Three tubes meet at the inlet of a chiller's evaporator, and this piece joins them. Zero is the mouth of the evaporator's vertical stainless tube, 8 mm outside and 6.2 mm bore. A 6 mm copper line for hot gas comes straight down and ends 10 mm above. A 2 mm copper capillary arrives 30 degrees off the vertical, aimed at the centre of the mouth, and must carry on 15 mm down inside the evaporator. The joints are brazed with a torch and hold propane at 30 bar for life. Nothing may block the capillary. 2,000 a year.

Copper takes the same braze as the two copper lines, and silver alloy joins it to the stainless tube. It is turned from bar, and a jig guides the slanted hole.

Below, a 6 mm spigot enters the evaporator by 8 mm with 0.1 mm of gap all round. Its 4 mm bore lets hot gas pass beside the 2 mm capillary. On top, a 6.2 mm socket 8 mm deep takes the hot gas line. The neck there is 8 mm outside, so 30 bar gives 3.0 x 3.1 / 0.9 = 10 MPa.

The body widens to 14 mm to make room for the capillary's 2.2 mm hole. Its shoulder is a cone that lies square to that hole, so the drill doesn't wander and the braze forms an even ring. The hole opens into the central bore, and the capillary's tip goes on well past the joint.

The model, in FreeCAD:

```python
"""Reducer."""

import math
import FreeCAD as App
import Part
from FreeCAD import Vector

TUBE, LINE, CAPILLARY = (8, 0.9), (6, 0.75), (2, 0.6)  # diameter and wall; each line enters a socket with 0.1 of gap
SOCKET = 8
REDUCER_D = 14
REDUCER_HEAD = 18
REDUCER_BORE = 4
FEED_SLANT = 30
FEED_SEAT = 11
SLANT = math.radians(FEED_SLANT)


def turned(*profile):
    """A round body from its outline of (radius, z), end to end."""
    outline = [(0, profile[0][1]), *profile, (0, profile[-1][1])]
    points = [Vector(r, 0, z) for r, z in outline]
    face = Part.Face(Part.makePolygon(points + points[:1]))
    return face.revolve(Vector(0, 0, 0), Vector(0, 0, 1), 360)


def drilled(d, depth):
    """The room that a twist drill leaves, down from z = 0."""
    tip = d / 2 / math.tan(math.radians(59))
    hole = Part.makeCylinder(d / 2, depth, Vector(0, 0, -depth))
    return hole.fuse(Part.makeCone(0, d / 2, tip, Vector(0, 0, -depth - tip)))


REDUCER_SHOULDER = [(d / 2, (FEED_SEAT - d / 2 * math.sin(SLANT)) / math.cos(SLANT)) for d in (REDUCER_D, TUBE[0])]
REDUCER_PROFILE = [(LINE[0] / 2, -SOCKET), (LINE[0] / 2, 0), (REDUCER_D / 2, 0), *REDUCER_SHOULDER, (TUBE[0] / 2, REDUCER_HEAD)]

reducer = turned(*REDUCER_PROFILE)
reducer = reducer.cut(Part.makeCylinder(REDUCER_BORE / 2, SOCKET + REDUCER_HEAD + 2, Vector(0, 0, -SOCKET - 1)))
reducer = reducer.cut(drilled(LINE[0] + 0.2, SOCKET).translated(Vector(0, 0, REDUCER_HEAD)))  # for the hot gas line
feed = Vector(0, math.sin(SLANT), math.cos(SLANT))
reducer = reducer.cut(Part.makeCylinder(CAPILLARY[0] / 2 + 0.1, FEED_SEAT + 1, Vector(0, 0, 0), feed))

result = reducer.removeSplitter()
Part.show(result)
```
